- Front cover over the electronics of an orchard robot, opened by hand.
- Datum: the sill's top edge in the front plane. The opening is 776 mm wide. It rises upright for 300, then leans back to a point 490 up and 225 back, where the roof begins 3 mm further on.
- Seals 10 mm wide line both sides of the opening. Foam tape 3 mm thick lies on the sill, and a lip seal under the roof's edge closes the top.
- Two ribs, welded behind it 371 mm from the centreline, lead to hinges whose axis lies 460 up and 310 back.
- The hinges hold by friction, 30 N m together, and must keep the hatch at any angle.
- A handle sits on the lower edge, with screws 100 mm apart, 12.5 above the datum.
- Rain, spray, sun and vibration.
- Annual need: 30.

Weight decides the material, because friction alone holds the hatch open. In 2 mm 5052 aluminium the panel weighs 2.45 kg. With its centre 316 mm from the hinge axis it needs up to 7.6 N m of the 30. Steel of that thickness would need 22 before ribs and handle are added.

The blank is sheared, pierced and beaded on a turret punch, then folded once at the knee. At 770 mm wide it leaves 3 mm to each side of the opening and covers 7 mm of each seal. The lower edge stands 2 mm above the sill, and so sinks 1 mm into the tape.

Four beads, about 720 long and 2 deep, run across it, two on each flat. They stiffen the wide sheet between the ribs against drumming. Standard punch tools form them, so 30 a year need no die. Two 4.5 mm holes take the handle's screws.

The lower corners are rounded to 5 mm. With the hatch turned up by 90 degrees they stand about 1.5 m above the ground, where square ones could cut the head of anyone who leans in. A corner tool on the same punch rounds them, and all edges are deburred before the fold. At its very bottom the hatch still covers 2 mm of each side seal.

CAD program (FreeCAD, mm):

```python
"""Hatch, in the robot's axes: x across from the centreline, y to the rear, z up from the ground. The brief's datum lies at y = 50, z = 710."""

import math
import FreeCAD as App
import Part
from FreeCAD import Vector

SIDES = (1, -1)
CLEARANCE = {3: 3.4, 4: 4.5, 5: 5.5, 6: 6.6, 8: 9, 10: 11, 12: 13.5}
NOSE_Y = 50
SILL_Z = 710
KNEE_Z = 1010
ROOF_Z = 1200
ROOF_Y = 275
HATCH_X, HATCH_T, HATCH_Z, BEAD_PITCH, BEAD_L, BEAD_W, BEAD_H = 385, 2, SILL_Z + 2, 100, 716, 2, 2
HANDLE_H = 21
HANDLE_SCREW_X = 50
CORNER_R = 5  # of the lower corners, which stand at head height when the hatch is open
X, Y, Z = Vector(1, 0, 0), Vector(0, 1, 0), Vector(0, 0, 1)


def facing(at, way):
    """The plane through at that looks along way, with its x across the hatch."""
    return App.Placement(at, App.Rotation(X, way.cross(X), way, "ZXY"))


SLOPE = Vector(0, ROOF_Y - NOSE_Y, ROOF_Z - KNEE_Z)
KNEE = Vector(0, NOSE_Y, KNEE_Z)
INWARD = SLOPE.cross(X).normalize()


def folded_sheet(t):
    """The folded sheet of thickness t, with a bend of inside radius t at the knee."""
    foot, top = Vector(0, NOSE_Y, HATCH_Z), Vector(0, ROOF_Y, ROOF_Z)
    centre = KNEE + Y * (2 * t) - Z * (2 * t * math.tan(Z.getAngle(SLOPE) / 2))
    ways = (Y, (Y + INWARD).normalize(), INWARD)
    outer = [centre - way * (2 * t) for way in ways]
    inner = [centre - way * t for way in ways]
    section = Part.Wire([curve.toShape() for curve in (
        Part.LineSegment(foot, outer[0]),
        Part.Arc(outer[0], outer[1], outer[2]),
        Part.LineSegment(outer[2], top),
        Part.LineSegment(top, top + INWARD * t),
        Part.LineSegment(top + INWARD * t, inner[2]),
        Part.Arc(inner[2], inner[1], inner[0]),
        Part.LineSegment(inner[0], foot + Y * t),
        Part.LineSegment(foot + Y * t, foot),
    )])
    section.translate(X * -HATCH_X)
    sheet = Part.Face(section).extrude(X * (2 * HATCH_X))
    corners = [e for e in sheet.Edges if e.BoundBox.ZMax < HATCH_Z + 0.01 and e.Length < t + 0.01]
    return sheet.makeFillet(CORNER_R, corners)


def hatch_beads():
    """The planes of the four swaged beads, each on the hatch's outer face and looking inward."""
    return [facing(KNEE - Z * (BEAD_PITCH * k), Y) for k in (1, 2)] + [facing(KNEE + SLOPE * (k / 3), INWARD) for k in (1, 2)]


def bead_form():
    """A bead with 45 degree flanks above z = 0, on a straight foot that reaches below it."""
    length, width, foot = BEAD_L + 2 * BEAD_H, BEAD_W + 2 * BEAD_H, HATCH_T / 2
    form = Part.makeBox(length, width, foot + BEAD_H, Vector(-length / 2, -width / 2, -foot))
    upright = [e for e in form.Edges if e.BoundBox.ZLength > foot]
    form = form.makeFillet(BEAD_H + 0.5, upright)
    rim = [e for e in form.Edges if e.BoundBox.ZMin > BEAD_H - 0.01]
    return form.makeChamfer(BEAD_H, rim)


HANDLE_SCREWS = [Vector(s * HANDLE_SCREW_X, NOSE_Y + HATCH_T, HATCH_Z + HANDLE_H / 2) for s in SIDES]

bead = bead_form()
raised = App.Placement(Z * HATCH_T, App.Rotation())
ridges = [bead.transformed((plane * raised).toMatrix()) for plane in hatch_beads()]
grooves = [bead.transformed(plane.toMatrix()) for plane in hatch_beads()]
holes = [Part.makeCylinder(CLEARANCE[4] / 2, HATCH_T, spot, Y * -1) for spot in HANDLE_SCREWS]

part = folded_sheet(HATCH_T).multiFuse(ridges).removeSplitter()
result = part.cut(grooves + holes).removeSplitter()
Part.show(result)
```
